The nose of a pool cleaning robot leans on one small wheel that runs free on a fixed 4 mm stainless pin, 22 mm above the floor. The fork's arms leave 19.9 mm between them at the pin, and its yoke passes 24.5 mm above the pin's centre. Sand gets everywhere, the water is chlorinated and nobody will grease it. When the robot is set down hard, 300 N press on the rim toward the pin. The yearly need is 30,000.

Pin height gives the diameter: 44 mm, which clears the yoke by 2.5 mm. Acetal runs on stainless steel with water alone, so the wheel needs no bush. It is injection moulded in one piece.

The hub is 19 mm long, which leaves 0.9 mm of end play between the arms. Its bore is 4.2 mm in the middle and opens to 4.4 mm at both ends. That taper lets the two core pins draw, and the play lets sand wash out.

One web, 2.6 mm thick, joins hub and rim. The tread is 18 mm wide and crowned by 0.3 mm, so a load lands over the web and does not bend the rim's edge. At the hub the web carries 300 N on about 9.4 × 2.6 mm, or 12 MPa. Fillets of 1.3 mm ease both ends of the web. The mould parts at the crown of the tread, so both halves draw along the axle without slides.

CAD program (CadQuery, mm):

```python
"""Guide wheel, lying flat: the pin runs along z, and the origin is the wheel's centre, 22 above the floor in use."""

import cadquery as cq

WEB_R = 1.3  # where the web meets the hub and the rim
GUIDE_D = 44
GUIDE_W = 18
d = GUIDE_D

r, half = d / 2, GUIDE_W / 2
wheel = (
    cq.Workplane("XZ")
    .polyline([
        (r - 0.3, half - 1), (r - 1.2, half), (r - 2.4, half), (r - 2.7, 1.3), (4.7, 1.3), (4.5, half + 0.5), (2.2, half + 0.5), (2.1, 0),
        (2.2, -half - 0.5), (4.5, -half - 0.5), (4.7, -1.3), (r - 2.7, -1.3), (r - 2.4, -half), (r - 1.2, -half), (r - 0.3, 1 - half),
    ])
    .threePointArc((r, 0), (r - 0.3, half - 1))
    .close()
    .revolve(360, (0, 0), (0, 1))
    .edges("%CIRCLE")
    .filter(lambda e: 1 < abs(e.Center().z) < 2)
    .fillet(WEB_R)
)

result = wheel
```
